The output shaft of a steering servo: driven inside, splined outside, where it meets mud. Millimetres above the lower bearing's top face.
- Bearings: bore 5, from -3 to 0; bore 6, from 10.15 to 12.65. Up to 227 N.
- Driving pinion: 13 teeth, module 0.4, 20°, shift +0.4, from 3.3 to 7.2, 10.8 from the axis; reduction 41:13.
- Wheels on the pinion's axis: 15.3 across from 0.25 to 1.25; 14.4 across from 7.2 to 9.7.
- Seal ring 6 x 1, from 12.65 to 13.85.
- Sensor shaft from below: 3 across, flat 0.75 from its axis, top at 6.2. No play allowed.
- Outside: standard 25-tooth spline, 5.9 across, 3.6 long, top at 18.4, with M3 thread.
- Stop: a 2 mm pin, 5.8 from the axis, standing up to 9.7; seen from above, a quarter turn anticlockwise from the sensor shaft's flat.
- Torque: 0.98 N m.
- 30,000 a year.

Teeth, spline and a blind D-shaped socket in one piece point to metal injection moulding. Stainless 420 resists the wet at the spline and can be hardened at the teeth. The M3 hole is drilled and tapped afterwards, and the two journals are ground to 4.992 and 5.992 mm, so the bearings slide on. At 227 N the upper one is 4% over its static rating of 218 N, a static safety of 0.96. That load comes only at stall, when the shaft stands still, and 0.5 is enough for a ball bearing at rest.

The wheel has 41 teeth and a shift of -0.4, which keeps the centre distance at 10.8 mm. Its face is 3.9 mm. Below it the neck is 5.8 mm across and passes the lower wheel by 0.23 mm; above it the 6.8 mm collar passes the upper one by 0.18 mm. The collar ends 0.15 mm under the upper bearing, as end play.

The sensor's shaft comes up a 3.4 mm bore, and a cone leads it into the socket. Four small ribs there bite 0.04 mm into it and take out all play. At the spline, torsion is only about 37 MPa round the threaded hole.

CAD program (CadQuery, mm):

```python
"""Output gear. z = 0 is the wheel's underside, 2.9 mm above the lower bearing's top face; in the heights below, that face is at 24."""

import math
import cadquery as cq

SEAM_HIGH = 24.0
MODULE, TEETH, SHIFT, BACKLASH = 0.4, 41, -0.4, 0.02  # backlash: what comes off each tooth
PRESSURE_ANGLE = 20
TOOTH_CHAMFER, LEAD_IN = 0.1, 0.15
OUTPUT_Z, OUTPUT_FACE, COLLAR_D = 26.9, 3.9, 6.8
COLLAR_Z = 34.0
LOWER_BEARING_BORE, LOWER_BEARING_WIDTH = 5, 3  # MR95ZZ, static rating 169 N
UPPER_BEARING_BORE = 6  # MR106ZZ in its narrow width, 218 N
LOWER_BEARING_Z = SEAM_HIGH - LOWER_BEARING_WIDTH
JOURNAL_PLAY = 0.008
NECK_D, STUB_END_Z = 5.8, LOWER_BEARING_Z + 0.1  # the neck passes the lower wheel on the pinion's axis, and stands on the lower bearing
UNDERCUT_H, UNDERCUT_DEPTH = 0.3, 0.06  # at each ground shoulder
SPLINE_TEETH, SPLINE_D, SPLINE_ROOT_D, SPLINE_L, SPLINE_TOP = 25, 5.9, 5.3, 3.6, 42.4  # standard 25-tooth servo spline
HORN_THREAD, HORN_THREAD_L, HORN_TAP_DRILL, HORN_TAP_HOLE_L = 3, 5.6, 2.5, 7.0
STUB_BORE, SOCKET_Z, SOCKET_TOP, SOCKET_PLAY, SOCKET_LEAD = 3.4, 27.5, 30.5, 0.05, 0.8
GRIP_RIB_R, GRIP_RIB_BITE, GRIP_RIB_PITCH = 0.25, 0.04, 1.6
CORE_D, CORE_TOP = 2.0, 33.2  # thins the shaft above the socket
STOP_PIN_D = 2
STOP_PIN_R = 5.8
POT_SHAFT_D = 3
POT_FLAT = 0.75


def polar(radius, degrees):
    return radius * math.cos(math.radians(degrees)), radius * math.sin(math.radians(degrees))


def level(z):
    return cq.Workplane("XY", origin=(0, 0, z))


def turned(*points):
    """A round piece from its half section, as (radius, z)."""
    return cq.Workplane("XZ").polyline(points).close().revolve(360, (0, 0, 0), (0, 1, 0))


def tip_d():
    """Outside diameter."""
    return MODULE * (TEETH + 2 + 2 * SHIFT)


def tooth_gaps(face):
    """All the gaps of an involute gear; the first lies on +x."""
    angle = math.radians(PRESSURE_ANGLE)
    pitch_r = MODULE * TEETH / 2
    base_r, root_r, outer_r = pitch_r * math.cos(angle), pitch_r + MODULE * (SHIFT - 1.25), tip_d() / 2 + 0.03
    gap = MODULE * (math.pi / 2 - 2 * SHIFT * math.tan(angle)) + BACKLASH

    def on_flank(r):
        roll = math.acos(min(base_r / r, 1))
        return polar(r, math.degrees(gap / 2 / pitch_r + math.tan(roll) - roll - math.tan(angle) + angle))

    start_r = max(base_r, root_r + 0.25 * MODULE)
    flank = [on_flank(start_r + (outer_r - start_r) * (k / 4) ** 1.5) for k in range(5)]
    root = on_flank(root_r)[1] - 0.15 * MODULE
    opposite = [(x, -y) for x, y in reversed(flank)]
    one = (
        cq.Workplane("XY")
        .moveTo(root_r, root)
        .lineTo(*flank[0])
        .spline(flank[1:], includeCurrent=True)
        .lineTo(outer_r + 0.1, 0)
        .lineTo(*opposite[0])
        .spline(opposite[1:], includeCurrent=True)
        .lineTo(root_r, -root)
        .close()
        .extrude(face)
        .val()
    )
    return cq.Workplane("XY").polarArray(0, 0, 360, TEETH).eachpoint(lambda place: one.moved(place), True)


def spline_points():
    """The 25-tooth servo spline, one tooth on +x."""
    pitch, tip, root = 360 / SPLINE_TEETH, SPLINE_D / 2, SPLINE_ROOT_D / 2
    tooth = ((root, -0.4), (tip, -0.13), (tip, 0.13), (root, 0.4))
    return [polar(r, (k + share) * pitch) for k in range(SPLINE_TEETH) for r, share in tooth]


def socket_outline():
    """The D socket for the potentiometer's shaft: its flat lies toward +y, with two ribs on it and two across from it."""
    rib_axis = GRIP_RIB_R - GRIP_RIB_BITE  # from the shaft's surface
    ribs = [(side * GRIP_RIB_PITCH / 2, POT_FLAT + rib_axis) for side in (-1, 1)]
    ribs += [polar(POT_SHAFT_D / 2 + rib_axis, angle) for angle in (-30, -150)]
    return (
        cq.Sketch()
        .circle(POT_SHAFT_D / 2 + SOCKET_PLAY)
        .push([(0, POT_FLAT + SOCKET_PLAY + POT_SHAFT_D / 2)])
        .rect(2 * POT_SHAFT_D, POT_SHAFT_D, mode="s")
        .reset()
        .push(ribs)
        .circle(GRIP_RIB_R, mode="s")
        .reset()
    )


def wheel_profile(face):
    tip, c = tip_d() / 2, TOOTH_CHAMFER
    return [(tip, 0), (tip, face - c), (tip - c, face)]


def journal_profile(bearing_bore, shoulder, way):
    """A journal as (radius, z), from its shoulder, with the undercut there, to its lead-in. way is 1 upward and -1 downward."""
    r = (bearing_bore - JOURNAL_PLAY) / 2
    end = (SPLINE_TOP - SPLINE_L if way > 0 else STUB_END_Z) - OUTPUT_Z
    start, tip = shoulder - OUTPUT_Z, SPLINE_D / 2 + 0.01 if way > 0 else r - 0.2
    return [(r - UNDERCUT_DEPTH, start), (r - UNDERCUT_DEPTH, start + way * UNDERCUT_H), (r, start + way * (UNDERCUT_H + 0.15)), (r, end - way * 0.3), (tip, end)]


low, neck, socket, collar = (z - OUTPUT_Z for z in (STUB_END_Z, SEAM_HIGH, SOCKET_Z, COLLAR_Z))
journal, top = SPLINE_TOP - SPLINE_L - OUTPUT_Z, SPLINE_TOP - OUTPUT_Z

# the stub's bore closes in a cone, which leads the potentiometer's shaft into the socket
bore = [(0, socket), (POT_FLAT - 0.1, socket), (STUB_BORE / 2 - 0.05, socket - SOCKET_LEAD), (STUB_BORE / 2, low + LEAD_IN), (STUB_BORE / 2 + LEAD_IN, low)]
stub = [*reversed(journal_profile(LOWER_BEARING_BORE, SEAM_HIGH, -1)), (NECK_D / 2, neck), (NECK_D / 2, 0)]
shank = [(COLLAR_D / 2, OUTPUT_FACE), (COLLAR_D / 2, collar), *journal_profile(UPPER_BEARING_BORE, COLLAR_Z, 1), (0, journal)]
gear = turned(*bore, *stub, *wheel_profile(OUTPUT_FACE), *shank)
gear = gear.cut(tooth_gaps(OUTPUT_FACE))
gear = gear.union(level(journal).polyline(spline_points()).close().extrude(SPLINE_L))
gear = gear.cut(turned((SPLINE_ROOT_D / 2 - 0.05, top), (SPLINE_D, top), (SPLINE_D, top - 1), (SPLINE_D / 2 + 0.1, top - 0.8)))
gear = gear.cut(level(socket - SOCKET_LEAD).placeSketch(socket_outline()).extrude(SOCKET_TOP - SOCKET_Z + SOCKET_LEAD))
gear = gear.cut(
    level(SOCKET_TOP - OUTPUT_Z)
    .moveTo(0, POT_FLAT / 2 - POT_SHAFT_D / 4)
    .circle(CORE_D / 2)
    .extrude(CORE_TOP - SOCKET_TOP, taper=2)
)
gear = gear.faces(">Z").workplane(origin=(0, 0, top)).hole(HORN_TAP_DRILL, HORN_TAP_HOLE_L)
gear = gear.faces(">Z").workplane(origin=(0, 0, top)).cskHole(HORN_THREAD, HORN_THREAD + 2 * LEAD_IN, 90, HORN_THREAD_L)
gear = gear.cut(level(0).moveTo(-STOP_PIN_R, 0).circle(STOP_PIN_D / 2).extrude(OUTPUT_FACE))

result = gear
```
